Design the shell of a robot joint actuator; 20,000 a year. Heights are from the actuator's rear face, angles from the connector.

- Gear unit, 46 mm across, seated at 37; its 41.96 mm spigot reaches down to 27.6. Radial M2 countersunk screws at 34.3, −18.5° and every 120°. A 2 mm pin stands 0.8 proud at 180°, height 35.
- Stator, 14.1 to 23.2: 13 mm bore, flat 6 mm off-axis at 0°, 0.67 N m. Coil ends at 13.3 squeeze a 1 mm heat pad to 0.8.
- Rotor: 40.6 mm, above 14. Its 8 mm bearing's flange seats at 14, from behind.
- Encoder bearing: 6 mm, flange seat 10.5, radius 10, 180°.
- Terminal plug: 17 × 4 mm, radius 12.5, 90°.
- Cover: seam 4.5; M2 posts ending at 5.6, radius 18.8, 32°/170°/285°.
- Board: 41 mm, top at 5; M2, radius 17.7, 52°/135°/235°/325°. Connector on it: 13.6 × 5.2 mm.

A cup with a web across it holds gear unit, stator and rotor on one axis. At this volume a die pays, so it is cast in A380, machined on the seats and painted.

The web is 2 mm thick and ends at 12.5, which leaves the pad its 0.8 mm. From it rises a boss 12.96 mm across for the stator. A flat on the boss takes the 0.67 N m, so the bond needn't do it alone. The rotor bearing sits inside the boss in a 7.99 mm press seat.

The 42 mm bore gives the spigot 0.04 mm of play and the rotor 0.7 mm all round. Bore, boss and the rotor bearing's seat are cut in one set-up, because the air gap depends on their being concentric. A 2.1 mm groove, open to the front, takes the clocking pin.

The outside leans in by 0.8° for the die, from 46 to 45.1 mm. Screw posts run out into the wall, and a step on the board's posts centres the board. The plug passes through a slot with 0.1 mm on each side.

CAD program (CadQuery, mm):

```python
"""Housing."""

import math
import cadquery as cq

BODY_D = 46
FACE_Z = 44
RING_Z = 37                 # seam between ring gear and housing
COVER_Z = 4.5               # seam between housing and rear cover
REAR_D = 45.1               # the housing's draft narrows it toward the cover
EDGE = 0.2                  # broken edges
LEAD_IN = 0.3               # chamfers of seats and spigots
WINDOW_W, WINDOW_R = 14.6, 1
SIDE_SCREW_Z = 34.3
SIDE_SCREW_AT = [-18.5 + 120 * k for k in range(3)]
SINK_D = 4.9
KEY_AT = 180
KEYWAY_W, KEYWAY_DEPTH, KEYWAY_R, KEYWAY_Z = 2.1, 1.1, 0.8, 33.5      # the clocking pin's groove in the housing's bore
TAP_DRILL = {2: 1.6, 2.5: 2.05, 3: 2.5, 4: 3.3}
CLEARANCE = {2: 2.2, 2.5: 2.7}
ROTOR_SEAT_D = 8
IDLER_D = 6
BEARING_GRIP = 0.01
SPIGOT_D = 42
STATOR_BORE = 13
STATOR_FLAT = 6
STATOR_Z = 14.1
LAMINATION_T, LAMINATIONS = 0.35, 26
STACK = LAMINATION_T * LAMINATIONS
GLUE = 0.02
WEB_Z, WEB_TOP, BORE_FLOOR = 10.5, 12.5, 13.4
BOSS_TOP, BOSS_LEAD, BOSS_SEAT_Z, RECESS_D = 22.6, 0.5, 14, 10
CAST_STOCK, CORE_DRAFT, CAST_R = 0.3, 2, 0.8
RIBS, RIB_W, RIB_R = 4, 1.6, 7.8
POST_W, POST_ROOT_R = 4.6, 0.6
LUG_TOP = 5.6
COVER_SCREW_R = 18.8
COVER_SCREW_AT = (32, 170, 285)
BOARD_SCREW_R = 17.7
BOARD_SCREW_AT = (52, 135, 235, 325)
POST_THREAD = 5.4
BOARD_D = 41
BOARD_TOP = 5
BOARD_PLAY = 0.2
SENSE_MODULE = 0.5
PINION_TEETH = 22
WHEEL_TEETH = 18
WHEEL_R, WHEEL_AT = SENSE_MODULE * (PINION_TEETH + WHEEL_TEETH) / 2, 180
PHASE_Y = 12.5
PLUG_L = 17
PLUG_W = 4
PLUG_PLAY = 0.2


def polar(radius, angle):
    return radius * math.cos(math.radians(angle)), radius * math.sin(math.radians(angle))


def lean(height, angle=CORE_DRAFT):
    return height * math.tan(math.radians(angle))


def level(z):
    return cq.Workplane("XY", origin=(0, 0, z))


def half_section(*corners):
    """Half a round piece, from corners (r, z) or (r, z, fillet)."""
    points = [c[:2] for c in corners]
    half = cq.Sketch().polygon(points + points[:1])
    for r, z, radius in (c for c in corners if len(c) == 3):
        half = half.vertices(cq.selectors.NearestToPointSelector((r, z, 0))).fillet(radius).reset()
    return cq.Workplane("XZ").placeSketch(half)


def hole(d, depth, drill_d=None, drill_depth=None, mouth=0):
    """A tapped or reamed hole from z = 0 down, with its chamfer and the drilled hole beneath it."""
    corners = [(0, 0), *([(d / 2 + mouth, 0), (d / 2, -mouth)] if mouth else [(d / 2, 0)]), (d / 2, -depth)]
    if drill_d:
        corners += [(drill_d / 2, -depth), (drill_d / 2, -drill_depth), (0, -drill_depth)]
    else:
        corners += [(0, -depth)]
    return half_section(*corners).revolve()


def hole_up(x, y, z, *args, **kwargs):
    """The same hole, entered from below."""
    return hole(*args, **kwargs).rotate((0, 0, 0), (1, 0, 0), 180).translate((x, y, z))


def wall_post(radius, angle, z, width=POST_W):
    """The outline of a screw post that runs out into the wall."""
    return level(z).center(*polar(radius + width, angle)).slot2D(3 * width, width, angle)


def flatted(d, flat):
    """A round outline with a flat on +x."""
    return cq.Sketch().circle(d / 2).push([(flat + d / 2, 0)]).rect(d, d, mode="s").reset()


def outside_r(z):
    """The drafted outside of the housing."""
    return REAR_D / 2 + (BODY_D - REAR_D) / 2 * (z - COVER_Z) / (RING_Z - COVER_Z)


POSTS = [(COVER_SCREW_R, COVER_SCREW_AT, LUG_TOP, SPIGOT_D / 2 - 0.05), (BOARD_SCREW_R, BOARD_SCREW_AT, BOARD_TOP, (BOARD_D + BOARD_PLAY) / 2)]


def housing_casting():
    """As it leaves the die, with stock on both rims, in the bore, on the boss and on the posts."""
    top, bottom, boss_top, seat = RING_Z + CAST_STOCK, COVER_Z - CAST_STOCK, BOSS_TOP + CAST_STOCK, BOSS_SEAT_Z - CAST_STOCK
    bore, boss, core = SPIGOT_D / 2 - CAST_STOCK, STATOR_BORE / 2 + CAST_STOCK, ROTOR_SEAT_D / 2 - CAST_STOCK
    casting = half_section(
        (outside_r(bottom), bottom), (outside_r(top), top), (bore, top), (bore - lean(top - WEB_TOP, 1.2), WEB_TOP, CAST_R),
        (boss + lean(boss_top - WEB_TOP, 1.5), WEB_TOP, CAST_R), (boss, boss_top), (core, boss_top), (core - lean(boss_top - seat), seat),
        (RECESS_D / 2, seat, 0.4), (RECESS_D / 2 + lean(seat - WEB_Z, 3), WEB_Z), (SPIGOT_D / 2 - lean(WEB_Z - COVER_Z), WEB_Z, CAST_R),
        (SPIGOT_D / 2 + lean(CAST_STOCK), bottom)).revolve()

    posts = level(WEB_Z).circle(BODY_D).circle(RIB_R).extrude((WEB_TOP - WEB_Z) / 2)
    for radius, angles, end in ((COVER_SCREW_R, COVER_SCREW_AT, LUG_TOP), (BOARD_SCREW_R, BOARD_SCREW_AT, COVER_Z)):
        for angle in angles:
            posts = posts.union(wall_post(radius, angle, WEB_Z).extrude(-(WEB_Z - end + CAST_STOCK), taper=CORE_DRAFT))
    roots = posts.edges().filter(
        lambda e: abs(e.Center().z - WEB_Z) < 0.01 and math.hypot(e.Center().x, e.Center().y) > RIB_R + 1)
    posts = roots.fillet(POST_ROOT_R).intersect(level(0).circle((SPIGOT_D + REAR_D) / 4).extrude(WEB_TOP))
    casting = casting.union(posts)

    ribs = (
        level(WEB_TOP)
        .polarArray((RIB_R + boss) / 2, 180 / RIBS, 360, RIBS)
        .slot2D(RIB_R - boss + RIB_W, RIB_W)
        .extrude(STATOR_Z + CAST_STOCK - WEB_TOP, taper=4)
    )
    casting = casting.union(ribs)

    wide, narrow = WINDOW_W / 2 + lean(WEB_Z / 2), WINDOW_W / 2 - lean(WEB_Z / 2)
    window = (
        cq.Sketch()
        .polygon([(-wide, 0), (wide, 0), (narrow, WEB_Z), (-narrow, WEB_Z), (-wide, 0)])
        .vertices(">Y")
        .fillet(WINDOW_R)
        .reset()
    )
    return casting.cut(cq.Workplane("YZ", origin=(SPIGOT_D / 2 - 3, 0, 0)).placeSketch(window).extrude(6))


bore, far, boss, flat = SPIGOT_D / 2, BODY_D, STATOR_BORE - 2 * GLUE, STATOR_FLAT - GLUE
housing = housing_casting()

# front rim, bore for the ring's spigot and the rotor, end of the boss
housing = housing.cut(
    half_section((0, BOSS_TOP), (RIB_R, BOSS_TOP), (RIB_R, STATOR_Z), (bore - 5, STATOR_Z), (bore - 5, BORE_FLOOR), (bore, BORE_FLOOR), (bore, RING_Z - LEAD_IN),
                 (bore + LEAD_IN, RING_Z), (far, RING_Z), (far, FACE_Z), (0, FACE_Z)).revolve())

# groove for the clocking pin
housing = housing.cut(
    level(KEYWAY_Z)
    .center(*polar(bore, KEY_AT))
    .rect(2 * KEYWAY_DEPTH, KEYWAY_W)
    .extrude(RING_Z - KEYWAY_Z)
    .edges("|Z and <X")
    .fillet(KEYWAY_R)
)

# stator seat, with a flat that carries the motor's torque and a lead-in all round
housing = housing.cut(
    level(STATOR_Z).circle(RIB_R + 2).extrude(STACK)
    .cut(level(STATOR_Z).placeSketch(flatted(boss, flat)).extrude(STACK))
)
round_lead, flat_lead = (half_section((r - BOSS_LEAD, BOSS_TOP), (r + BOSS_LEAD, BOSS_TOP - 2 * BOSS_LEAD), (r + BOSS_LEAD, BOSS_TOP)) for r in (boss / 2, flat))
housing = housing.cut(round_lead.revolve()).cut(flat_lead.extrude(boss / 2, both=True))

# seats of the rotor bearing and the encoder bearing
housing = housing.cut(hole(ROTOR_SEAT_D - BEARING_GRIP, BOSS_TOP, mouth=LEAD_IN).translate((0, 0, BOSS_TOP)))
housing = housing.cut(level(0).circle(RECESS_D / 2 - EDGE).extrude(BOSS_SEAT_Z))
for xy, z, d in (((0, 0), BOSS_SEAT_Z, ROTOR_SEAT_D - BEARING_GRIP), (polar(WHEEL_R, WHEEL_AT), WEB_Z, IDLER_D + GLUE)):
    housing = housing.cut(hole_up(*xy, z, d, STATOR_Z + 1 - z, mouth=LEAD_IN))

# the stator's plug passes through the web
housing = housing.cut(
    level(COVER_Z).center(0, PHASE_Y).slot2D(PLUG_L + PLUG_PLAY, PLUG_W + PLUG_PLAY).extrude(WEB_TOP - COVER_Z))

# rear rim, and the tapped posts for cover and board; a step on the board's posts centres it
housing = housing.cut(level(0).circle(far).extrude(COVER_Z))
for radius, angles, end, reach in POSTS:
    for a in angles:
        housing = housing.cut(wall_post(radius, a, 0, POST_W + 1).extrude(end).intersect(level(0).circle(reach).extrude(end)))
        housing = housing.cut(hole_up(*polar(radius, a), end, 2, POST_THREAD, TAP_DRILL[2], WEB_TOP + 0.5 - end))

# countersunk side screws
screw_r, sink_r = CLEARANCE[2] / 2, SINK_D / 2
side_screw = (
    cq.Workplane("XZ", origin=(outside_r(SIDE_SCREW_Z), 0, SIDE_SCREW_Z))
    .polyline([(1, 0), (1, sink_r), (0, sink_r), (screw_r - sink_r, screw_r), (-3, screw_r), (-3, 0)])
    .close()
    .revolve(360, (0, 0, 0), (1, 0, 0))
)
for a in SIDE_SCREW_AT:
    housing = housing.cut(side_screw.rotate((0, 0, 0), (0, 0, 1), a))

result = housing
```
